- Top of a lantern's sliding chimney. The user lifts the chimney by a ring fixed to this part.
- The chimney is 55 mm across. Its top turns inward to a cone that rises toward the axis at 24.7°, from 45.8 mm across to 38 mm across. Datum: the foot of that cone.
- Four windows in the chimney's side begin 5 mm below the datum and must stay in view.
- The ring's holder needs a central flat of 14 × 7 mm. The 2 mm wire ring folds down either way to 32 mm from the centre, its underside level with that flat.
- Pull on the ring: 8 N in use, 30 N at the end of travel.
- Indoors, painted with the chimney.
- 50,000 a year.

A shallow draw in 0.4 mm DC01, then a restrike, gives every seat this part needs. The underside has the chimney's own 24.7° slope, so the two sheets nest and centre each other before they are spot-welded.

The middle is flat over about 17 mm, enough for the ring's holder with its corners. It is also the highest point, 5 mm above the cone's foot, so the ring folds down without meeting anything.

Outside the cone the cap steps down to a rim 68 mm across, which overhangs the chimney by 6.5 mm. The rim is turned down 1.6 mm. That stiffens the edge and puts the trimming burr inside, away from fingers. It ends 3.7 mm below the datum, above the windows.

The model, in FreeCAD:

```python
"""Cap, top up. Its z = 0 lies 2.5 mm below the datum, the foot of the chimney's cone."""

from math import copysign, cos, tan
import FreeCAD as App
import Part
from FreeCAD import Vector

T = 0.4
CAP_R = 34
CAP_H, CAP_STEP = 7.5, 2.9
CAP = [(0, CAP_H, 0), (13, CAP_H, 20), (23, CAP_STEP, 2), (26.5, CAP_STEP, 6), (32, T, 2), (CAP_R, T, 1), (CAP_R, -3 * T, 0)]


def shifted(rows, d):
    """The rows moved d to their right."""
    ways = [Vector(b[0] - a[0], 0, b[1] - a[1]).normalize() for a, b in zip(rows, rows[1:])]
    moved = []
    for (x, z, r), u, v in zip(rows, ways[:1] + ways, ways + ways[-1:]):
        mitre = (u + v) * (d / (1 + u.dot(v)))
        moved.append((x + mitre.z, z - mitre.x, r and max(r + d * copysign(1, v.cross(u).y), 0)))
    return moved


def outline(rows):
    """The closed outline through rows of (x, z, radius); the first of them is a sharp corner."""
    points = [Vector(x, 0, z) for x, z, _ in rows]
    edges = []
    last = points[0]
    for a, b, c, row in zip(points, points[1:], points[2:] + points[:1], rows[1:]):
        u, v = (b - a).normalize(), (c - b).normalize()
        half = u.getAngle(v) / 2
        reach = row[-1] * tan(half) if row[-1] else 0
        start, end = b - u * reach, b + v * reach
        edges.append(Part.LineSegment(last, start).toShape())
        if reach:
            middle = b + (v - u).normalize() * (row[-1] * (1 / cos(half) - 1))
            edges.append(Part.Arc(start, middle, end).toShape())
        last = end
    edges.append(Part.LineSegment(last, points[0]).toShape())
    return Part.Wire(edges)


def strip(rows, t=T):
    """Section of a sheet that lies to the right of the rows."""
    return Part.Face(outline(rows + shifted(rows, t)[::-1]))


section = strip(CAP)

result = section.revolve(Vector(0, 0, 0), Vector(0, 0, 1), 360)
Part.show(result)
```
